Each rubber track of a cleaning robot runs between two side plates. This is the plate nearer the body. The left-hand place mirrors the right-hand one; 600 are needed a year in all.

Datum: the wheel-side face, midway between the axles at axle height; y forward, z up, mm.

- Cross walls face each other at y ±317. M6 screws come through them 18 from the datum face towards the body, at z ±24. The front keeps 1 for shims.
- Drive bearing housing at y −225: 43.9 pilot, four M5 screws at 45° on a 56 circle. The belt pulls it forward with 300 N.
- Idler axle at y 225, 15 in diameter, with level flats 10 apart. It slides 18 back and 6 forward.
- Roller axles at y ±42 and ±126, z −41.2, held by M6 screws; up to 123 N each.
- The glass is at z −70. Wet and gritty.

Six hundred plates in two hands are worth making as one piece. The roller holes are therefore repeated above the axle line, at z +41.2. Everything else is symmetrical about that line, so the plate serves on the left upside down.

It is 3 mm 5052-H32, laser-cut in one go so that bearing, idler and roller positions come from the same cut, with both ends bent towards the body. The end flanges are 32 mm wide and 70 high. Their 8.7 mm holes take pressed-in M6 nuts, since the cross walls hide the nuts' side once the unit is in place. The rear flange lies on its wall at −317; the front one ends at 316 and leaves the shim's 1 mm.

The idler's slot is 45 × 10.3 mm, which gives the travel asked and clears the axle at both ends. The plate reaches 50 mm down, so it stays 20 mm off the glass.

CAD program (FreeCAD, mm):

```python
"""Inner plate. With two rows of roller holes it serves on the left upside down."""

from math import cos, radians, sin
import FreeCAD as App
import Part
from FreeCAD import Vector

SHEET = 3
PLATE = 5
CLEAR = {3: 3.2, 4: 4.5, 5: 5.5, 6: 6.6}
CLINCH_HOLE = {4: 5.4, 5: 6.4, 6: 8.7}
B6002 = (15, 32, 9)
SIDES = (1, -1)  # front, rear
BODY_L = 640
AXLE_Y = 225
AXLE_Z = 70
HUB = (-AXLE_Y, AXLE_Z)  # the drive axle's y, and its height over the glass
PULLEY_D = 125.4
TOOTH_H = 2.5
SHIM_T = 1
SHIM_PITCH = 24
PLATE_ENDS = {1: BODY_L / 2 - SHEET - SHIM_T, -1: BODY_L / 2 - SHEET}  # the drive end lies on the rear wall itself, which lines its bearings up
PLATE_LOW = 50
FLANGE_H = 70
FLANGE_W = 32
FRAME_SCREW_IN, FRAME_SCREW_Z = 18, (-SHIM_PITCH, SHIM_PITCH)
ROLLER_D = 38
ROLLER_Y = (-126, -42, 42, 126)
ROLLER_DROP = PULLEY_D / 2 - TOOTH_H - ROLLER_D / 2
TAKE_UP = 6
SLACKEN = 18
IDLER_FLATS = 10
HOUSING_PILOT = 44
HOUSING_PCD = 56


def circle_of(pcd, count=4, first=45, about=(0, 0)):
    """Places on a pitch circle."""
    angles = [radians(first + k * 360 / count) for k in range(count)]
    return [(about[0] + pcd / 2 * cos(a), about[1] + pcd / 2 * sin(a)) for a in angles]


def discs(d, spots):
    """Cutters along x, through the plate."""
    return [Part.makeCylinder(d / 2, 2 * PLATE, Vector(-PLATE, y, z), Vector(1, 0, 0)) for y, z in spots]


def slot(length, width, y):
    """A cutter along x, rounded at both ends of its length along y."""
    r = width / 2
    a, b = y - length / 2 + r, y + length / 2 - r
    x = -PLATE
    wire = Part.Wire([
        Part.LineSegment(Vector(x, a, -r), Vector(x, b, -r)).toShape(),
        Part.Arc(Vector(x, b, -r), Vector(x, b + r, 0), Vector(x, b, r)).toShape(),
        Part.LineSegment(Vector(x, b, r), Vector(x, a, r)).toShape(),
        Part.Arc(Vector(x, a, r), Vector(x, a - r, 0), Vector(x, a, -r)).toShape(),
    ])
    return Part.Face(wire).extrude(Vector(2 * PLATE, 0, 0))


def rounded_block(x, rear, front, radius):
    """A block from the flanges' free edges to x, with its two upright edges at x rounded."""
    block = Part.makeBox(x + FLANGE_W, front - rear, FLANGE_H, Vector(-FLANGE_W, rear, -FLANGE_H / 2))
    edges = [e for e in block.Edges if abs(e.CenterOfMass.x - x) < 1e-6 and abs(e.CenterOfMass.z) < 1e-6]
    return block.makeFillet(radius, edges)


def track_plate(top, rows):
    """A side plate whose ends are bent toward -x; the origin lies on its +x face, between the axles."""
    neck, outline, front, rear = FLANGE_H / 2, [], PLATE_ENDS[1], -PLATE_ENDS[-1]
    for e in SIDES:
        flat = PLATE_ENDS[e] - 2 * SHEET
        low = [(flat, -neck), (flat - 18, -neck), (flat - 34, -PLATE_LOW)]
        half = low[::-1] + ([(y, -z) for y, z in low] if top == PLATE_LOW else [(flat, top)])
        outline += [Vector(0, e * y, z) for y, z in half[::e]]
    web = Part.Face(Part.makePolygon(outline + outline[:1])).extrude(Vector(-SHEET, 0, 0))

    strip = rounded_block(0, rear, front, 2 * SHEET).cut(
        rounded_block(-SHEET, rear + SHEET, front - SHEET, SHEET))
    plate = web.fuse(strip).removeSplitter()

    holes = [Part.makeCylinder(CLINCH_HOLE[6] / 2, 2 * BODY_L, Vector(-FRAME_SCREW_IN, -BODY_L, z), Vector(0, 1, 0))
             for z in FRAME_SCREW_Z]
    holes += discs(HOUSING_PILOT + 0.1, [(HUB[0], 0)])
    holes += discs(CLEAR[5], circle_of(HOUSING_PCD, about=(HUB[0], 0)))
    holes += discs(CLEAR[6], [(y, z) for y in ROLLER_Y for z in rows])
    holes.append(slot(SLACKEN + TAKE_UP + B6002[0] + 6, IDLER_FLATS + 0.3, AXLE_Y + (TAKE_UP - SLACKEN) / 2))
    return plate.cut(holes).removeSplitter()


result = track_plate(PLATE_LOW, (-ROLLER_DROP, ROLLER_DROP))
Part.show(result)
```
